On a 24 kV outdoor pole, a ring-shaped current transformer sits on a resin spigot from which a live copper bar emerges. The short stretch behind the transformer needs an insulating cover. Distances run outward from the transformer's back face.

- Spigot: 60 mm in diameter, ending at 18 mm. Bar: 28 mm in diameter, on the same axis.
- A live copper lug, 10 mm thick, is bolted to the bar. Its edge stands at 20 mm, reaches 36 mm above the axis, and keeps the cover in place.
- At least 95 mm of creepage along the surface from that edge to the transformer.
- Keep water out of the joint between bar and resin, and out of the gap between spigot and transformer.
- Fitted by hand over the bar's end, without adhesive.
- Sun, rain, frost and dirt for the breaker's life.
- Quantity: 1800 a year.

Only 20 mm lie between live copper and transformer, and a plain sleeve would give no more creepage than that. Two sheds, 124 and 110 mm across, stretch the path to about 105 mm: roughly 53 and 39 mm over the sheds, and the rest along the 72 mm body and over the lip at its transformer end. Between the sheds' roots 5 mm stay open.

The collar is moulded in HTV silicone, which stands sun and dirt and is elastic enough to grip by itself. Its main bore is 58.5 mm for the 60 mm spigot, and its end wall has a 27.3 mm hole for the 28 mm bar, a stretch of 2.6 % at both. That seals without adhesive and still goes on by hand.

The 2 mm end wall covers the spigot's end, where bar and resin meet. The collar's body is moulded 20 mm long, just the room between transformer and lug, and the stretch shortens it by 0.1 to 0.2 mm. The lug keeps it from sliding off, but nothing presses the body against the transformer's back: with a plain end, rain could creep into the gap round the spigot. So its transformer end has a lip all round, 1 mm thick, 4 mm long and flared outward, that stands 1.5 mm proud and bends flat against the transformer; the grip on the spigot holds it there.

The part in build123d (millimetres):

```python
"""Shed collar, as moulded; its axis is z, and the transformer's back face is at z = 248."""

from math import asin, atan2, cos, degrees, dist, radians, sin
from build123d import *

def polar(centre, radius, angle):
    return (centre[0] + radius * cos(radians(angle)), centre[1] + radius * sin(radians(angle)))


def heading(start, end):
    return degrees(atan2(end[1] - start[1], end[0] - start[0]))


SIDES = (-1, 1)
COLLAR_SHED = (2, 2, 1, -1)
NECK_R = 36
SPIGOT_END = 266
FORK_START = SPIGOT_END + 2
CT_BACK = 248
COLLAR_SHEDS, COLLAR_BORES = [(CT_BACK + 6, 62), (CT_BACK + 15, 55)], (58.5, 27.3)
COLLAR_LIP = (4, 1, 1.5)  # length, thickness, and how far it stands proud as moulded


def outline(points, plane=Plane.XY):
    """A polygon; a third number in a point rounds that corner, or chamfers it if negative."""
    with BuildSketch() as sketch:
        turning = sum(a[0] * b[1] - a[1] * b[0] for a, b in zip(points, [*points[1:], points[0]]))
        Polygon(*[p[:2] for p in points][::1 if turning > 0 else -1], align=None)
        for edge in sorted({p[2] for p in points if p[2:]} - {0}):
            eased = [v for v in sketch.vertices() if any(p[2:] == (edge,) and dist(p[:2], (v.X, v.Y)) < 1e-4 for p in points)]
            fillet(eased, edge) if edge > 0 else chamfer(eased, -edge)
    return plane * sketch.sketch


def contour(points):
    """Half the section of a round piece, as (radius, z)."""
    return outline(points, Plane.XZ)


def shed_rim(low, high, centre, radius):
    """The corner in which a shed's flanks meet, rounded about that centre."""
    under, over = (heading(root, centre) + s * degrees(asin(radius / dist(root, centre))) for root, s in zip((low, high), SIDES))
    return (*polar(centre, radius / sin(radians(under - over) / 2), (under + over) / 2), radius)


def sheds(core, rows, under, over, rim, blend):
    """The points of a row of sheds, each (z, radius); core is a radius, or one for each stretch between sheds."""
    cores, points = core if isinstance(core, list) else [core] * (len(rows) + 1), []
    for (z, r), below, above in zip(rows, cores, cores[1:]):
        low, high = (below, z - under), (above, z + over)
        points += [(*low, blend), shed_rim(low, high, (r - rim, z), rim), (*high, blend)]
    return points


# Stretched over spigot and bar behind the transformer, against which its lip bends flat
end, spigot, bar = FORK_START, COLLAR_BORES[0] / 2, COLLAR_BORES[1] / 2
length, thick, proud = COLLAR_LIP
flare = -degrees(asin(proud / length))
tip = polar((NECK_R, CT_BACK), length, flare)
lip = [(NECK_R, CT_BACK), tip, polar(tip, thick, flare + 90), (NECK_R, CT_BACK + thick / cos(radians(flare)))]
with BuildPart() as collar:
    revolve(contour([(spigot, CT_BACK), *lip, *sheds(NECK_R, COLLAR_SHEDS, *COLLAR_SHED), (NECK_R, end), (bar, end), (bar, SPIGOT_END),
                     (spigot, SPIGOT_END)]))

result = collar.part
```
